- A small indoor quadcopter stands and lands on four of these, one under each motor: 800,000 a year.
- Datum: floor level, on the motor's axis.
- The motor pod ends at z = 3.0 in a flat 4.6 mm across. A 2.8 mm hole with a 0.3 mm lead-in goes up through it to z = 4.5.
- Above the hole is a space 4.8 mm across between ribs; the motor's base is at z = 11.5, and its leads need the upper part of that space.
- A hard landing puts 20 N upward on one foot.
- It should not mark furniture, and must stay in when the craft is picked up or knocked.
- Pushed in by hand from below, before the motor goes in.

Soft, grippy and held without glue: that points to a moulded TPE plug.

The tip is a 2.2 mm radius dome, so it meets the floor the same way when the craft lands tilted. Above it a 4.4 mm shoulder bears on the pod's flat. Less the hole's lead-in, about 6 mm² carry the landing: 20/6 = 3.3 MPa. The foot will squash visibly, so this load needs a test.

A 2.8 mm stem fills the hole for its full 1.5 mm. Over it sits a barb 4.1 mm across, 0.65 mm larger than the hole all round. That is a lot for a hard plastic, but TPE squeezes through and springs back. The barb tapers toward the top to start easily and ends at z = 5.9, well below the motor and its leads. The same softness lets it strip out of a plain mould.

The part in CadQuery (millimetres):

```python
"""Foot."""

import math

import cadquery as cq

LEAD_IN = 0.3
POD_END = (2.3, 3.0)
POD_FLOOR = 4.5
FOOT_R = 2.2
FOOT_STEM_R, FOOT_BARB_R, FOOT_BARB_H = 1.4, 2.05, 1.4

neck = POD_END[1]
foot = (
    cq.Workplane("XZ")
    .moveTo(0, 0)
    .threePointArc(
        (FOOT_R * math.sin(math.pi / 4), FOOT_R * (1 - math.cos(math.pi / 4))),
        (FOOT_R, FOOT_R),
    )
    .lineTo(FOOT_R, neck)
    .lineTo(FOOT_STEM_R, neck)
    .lineTo(FOOT_STEM_R, POD_FLOOR)
    .lineTo(FOOT_BARB_R, POD_FLOOR)
    .lineTo(FOOT_BARB_R, POD_FLOOR + 0.5)
    .lineTo(FOOT_STEM_R - LEAD_IN, POD_FLOOR + FOOT_BARB_H)
    .lineTo(0, POD_FLOOR + FOOT_BARB_H)
    .close()
    .revolve(360, (0, 0, 0), (0, 1, 0))
)

result = foot
```
